A headless shop mannequin gestures with its arms, and this is its right hand: life-size, white, relaxed, with the palm toward the body and the thumb forward. It has no moving fingers.

It hangs from the forearm's wrist face, which is the datum. An 8 mm aluminium peg on the forearm's axis reaches 22 mm down into the hand and stays in it for good. The forearm ends there in an oval cuff, about 45 mm front to back and 40 mm across; the hand should look as if it grows out of it.

The hand carries up to 90 g in the palm, 60 mm below the wrist. Someone who pulls a sleeve over it may push there with 30 N. Thin fingers will be knocked in dressing. It sits at the end of a 520 mm arm whose drive has little to spare, so save weight where you can. 40 a year, used indoors.

Curled fingers and a hollow palm would need a complicated mould, so at 40 a year the hand is sintered in PA12 and painted.

The palm is hollow with a 2.2 mm wall, because it is the bulkiest part and the weight hangs far from the shoulder. The fingers stay solid; they are 14 to 19 mm thick at the root, and they take the knocks. Each has a fine seam, 1.2 mm wide and about 1.2 mm deep, at its middle joint.

The wrist is solid round the peg. The socket is 8.15 mm across and 22 mm deep, which leaves a thin film for glue. A 30 N push 49 mm below the socket's middle gives 1.5 N m, and the socket's ends see about 6 × 1,500 / (8 × 22²) = 2.3 MPa. Two 5 mm holes beside the socket empty the powder from the palm, and the forearm covers them afterwards.

CAD program (CadQuery, mm):

```python
"""Right hand."""

import math
import cadquery as cq

PALM_ROWS = [(-99, -33, 13, 12, 24, 2.4), (-93, -39, 20, 8, 28, 2.7), (-78, -37, 22, 1, 26, 2.8), (-54, -28, 24, -12, 21, 2.6), (-30, -18, 22, -16, 17, 2.3), (-14, -17, 21, -16, 16, 2.2), (0, -18, 21, -17, 17, 2.2)]
FINGERS = [((13, 16, -84), 8, 17, ((38, 8), (22, 48), (17, 74))),
           ((-2.5, 17, -84), 8, 20, ((41, 10), (24, 52), (18, 78))),
           ((-17.5, 16, -81), 7.5, 20, ((40, 12), (23, 50), (17, 74))),
           ((-29, 13, -72), 7, 18, ((25, 30), (16, 80), (14, 112))),
           ((8, -2, -36), 9.5, 2, ((30, 26), (22, 14), (18, 8)))]  # thumb
SEAM_W = 1.2
SEAM_DEPTH = 0.8  # below the finger's plain taper; the swelling at the joint adds about 0.4
PEG_D = 8
PEG_IN_HAND = 22


def between(rows, z):
    """The row at z, on curves that pass through the given rows and never overshoot them."""
    k = min(max(sum(r[0] <= z for r in rows) - 1, 0), len(rows) - 2)
    rate = lambda j: [(v - u) / (rows[j + 1][0] - rows[j][0]) for u, v in zip(rows[j], rows[j + 1])]
    slope = lambda j: [2 * p * q / (p + q) if p * q > 0 else 0 for p, q in zip(rate(max(j - 1, 0)), rate(min(j, len(rows) - 2)))]
    h = rows[k + 1][0] - rows[k][0]
    t = (z - rows[k][0]) / h
    return [(1 + 2 * t) * (1 - t) ** 2 * a + t * (1 - t) ** 2 * h * p + t * t * (3 - 2 * t) * b + t * t * (t - 1) * h * q for a, b, p, q in zip(rows[k], rows[k + 1], slope(k), slope(k + 1))]


def blend(rows, step):
    """Faired rows at even steps along the surface."""
    rise = (rows[-1][0] - rows[0][0]) / 600
    fine = [between(rows, rows[0][0] + rise * k) for k in range(601)]
    run = [0]
    for a, b in zip(fine, fine[1:]):
        run.append(run[-1] + math.hypot(rise, 0.7 * max(abs(v - u) for u, v in zip(a[1:5], b[1:5]))))
    count = round(run[-1] / step)
    out = [fine[0]]
    for k in range(1, count):
        s = run[-1] * k / count
        i = sum(r <= s for r in run) - 1
        out.append(between(rows, fine[i][0] + rise * (s - run[i]) / (run[i + 1] - run[i])))
    out.append(fine[-1])
    return [out[0], *([(a + 4 * b + c) / 6 for a, b, c in zip(*three)] for three in zip(out, out[1:], out[2:])), out[-1]]


def oval(count, n):
    """Points round a unit section. Fullness 2 is an ellipse."""
    for k in range(count):
        u, v = -math.cos(2 * math.pi * k / count), -math.sin(2 * math.pi * k / count)
        r = (abs(u) ** n + abs(v) ** n) ** (-1 / n)
        yield u * r, v * r


def run_out(net, high):
    """Further sections past the top end, which are cut off again."""
    out = list(net)
    for k in range(1, high + 1):
        s = 2 * (1 - 0.6 ** k)
        out.append([p + cq.Vector((p.x - q.x) * s, (p.y - q.y) * s, (p.z - q.z) * k) for p, q in zip(net[-1], net[-2])])
    return out


def limb_net(rows, step):
    return [[cq.Vector((back + front) / 2 + (front - back) / 2 * u, (inner + outer) / 2 + (outer - inner) / 2 * v, z) for u, v in oval(24, n)] for z, back, front, inner, outer, n in blend(rows, step)]


def inset(net, wall):
    """The same sections, one wall further in."""
    out = []
    for i, ring in enumerate(net):
        below, above = net[max(i - 1, 0)], net[min(i + 1, len(net) - 1)]
        normals = [(ring[(k + 1) % len(ring)] - ring[k - 1]).cross(above[k] - below[k]).normalized() for k in range(len(ring))]
        if i in (0, len(net) - 1):
            normals = [cq.Vector(n.x, n.y, 0) * (1 / (1 - n.z ** 2)) for n in normals]
        out.append([p - n * wall for p, n in zip(ring, normals)])
    return out


def section(ring, seam):
    ring, half = ring[seam:] + ring[:seam], len(ring) // 2
    way = lambda k: (ring[k + 1] - ring[k - 1]) * (2 / 3) - (ring[k + 2] - ring[k - 2]) * (1 / 12)
    steps = list(range(half + 1))
    return cq.Wire.assembleEdges([
        cq.Edge.makeSpline(ring[:half + 1], tangents=[way(0), way(half)], parameters=steps, scale=False),
        cq.Edge.makeSpline(ring[half:] + ring[:1], tangents=[way(half), way(0)], parameters=steps, scale=False),
    ])


def skin(net, wall=0, seam=0):
    return cq.Solid.makeLoft([section(ring, seam) for ring in (inset(net, wall) if wall else net)])


def palm_body(wall=0):
    low, high = (-88, -PEG_IN_HAND - 4) if wall else (-120, 0)
    slab = cq.Workplane("XY", origin=(0, 0, low)).box(800, 800, high - low, centered=(True, True, False))
    return cq.Workplane(obj=skin(run_out(limb_net(PALM_ROWS, 5), 4), wall, 3)).intersect(slab)


def finger(knuckle, r, lean, bones):
    """A loft along the bones, a little thicker at each joint, with a seam at the first and a round tip."""
    lean = math.radians(lean)
    joints = [cq.Vector(*knuckle)]
    for length, curl in bones:
        drop = length * math.cos(math.radians(curl))
        joints.append(joints[-1] + cq.Vector(-drop * math.sin(lean), -length * math.sin(math.radians(curl)), -drop * math.cos(lean)))
    path = cq.Edge.makeSpline(joints)
    path_length = path.Length()
    across, tip = cq.Vector(math.cos(lean), 0, -math.sin(lean)), 0.82 * r
    place = lambda s: cq.Workplane(cq.Plane(path.positionAt(s / path_length), across, path.tangentAt(s / path_length)))
    ring = lambda s, radius: place(s).circle(radius).val()
    shank = path_length - tip
    swell = lambda s: sum(0.5 * math.exp(-((s - at) / 6) ** 2) for at in (bones[0][0], bones[0][0] + bones[1][0]))
    rings = [ring(shank * k / 16, r + (tip - r) * k / 16 + swell(shank * k / 16)) for k in range(17)]
    rings += [ring(shank + tip * math.sin(math.radians(a)), tip * math.cos(math.radians(a))) for a in (28, 52, 74)]
    s = bones[0][0] / path_length
    seam = place(bones[0][0]).circle(1.5 * r).circle(r + (tip - r) * s - SEAM_DEPTH).extrude(SEAM_W)
    return cq.Workplane(obj=cq.Solid.makeLoft(rings)).cut(seam)


def hand_body():
    fingers = [finger(*f).solids().val() for f in FINGERS]
    return cq.Workplane(obj=palm_body().solids().val().fuse(*fingers))


def make_left_hand():
    return (
        hand_body()
        .cut(palm_body(2.2))
        # peg socket and powder holes
        .copyWorkplane(cq.Workplane("XY"))
        .circle((PEG_D + 0.15) / 2)
        .cutBlind(-PEG_IN_HAND)
        .copyWorkplane(cq.Workplane("XY"))
        .pushPoints([(-9.5, 0), (12, 0)])
        .circle(2.5)
        .cutBlind(-PEG_IN_HAND - 8)
    )


result = make_left_hand().mirror("XZ")
```
